A thick-walled tube joins the two lifting arms of a mine flail. Its ends are open, and soil and water would collect inside.

- The tube is 90 mm outside and 50 mm inside. Each end is cut square and lies flush with the arm plate round it.
- The tube's joint to that plate is a weld round its outer edge, which must stay untouched.
- The tool's side wall swings past 8 mm outboard of the tube's end.
- The closure carries no load beyond the odd stone, and is never opened.
- Mud, pressure washing, blast dust.
- Both ends of one tube per machine, so 80 a year.

With 8 mm of room and nothing to carry, the closure is a plain disc laid on the tube's end face. It is 4 mm thick, which leaves 4 mm to the passing wall.

The diameter is 78 mm. That overlaps the 50 mm bore by 14 mm all round, so the disc needs no careful centring. It also leaves a 6 mm ring of the tube's face free, where a small fillet weld seals the cap without running into the structural weld at the edge.

A plug pressed into the bore would sit flush, but it would need a machined fit to keep water out. A disc needs only a laser cut in mild steel S235, and is painted with the arms after welding.

The model, in FreeCAD:

```python
"""Cross tube cap."""

import FreeCAD as App
import Part
from FreeCAD import Vector

CROSS_TUBE_D = 90

result = Part.makeCylinder((CROSS_TUBE_D - 12) / 2, 4)
Part.show(result)
```
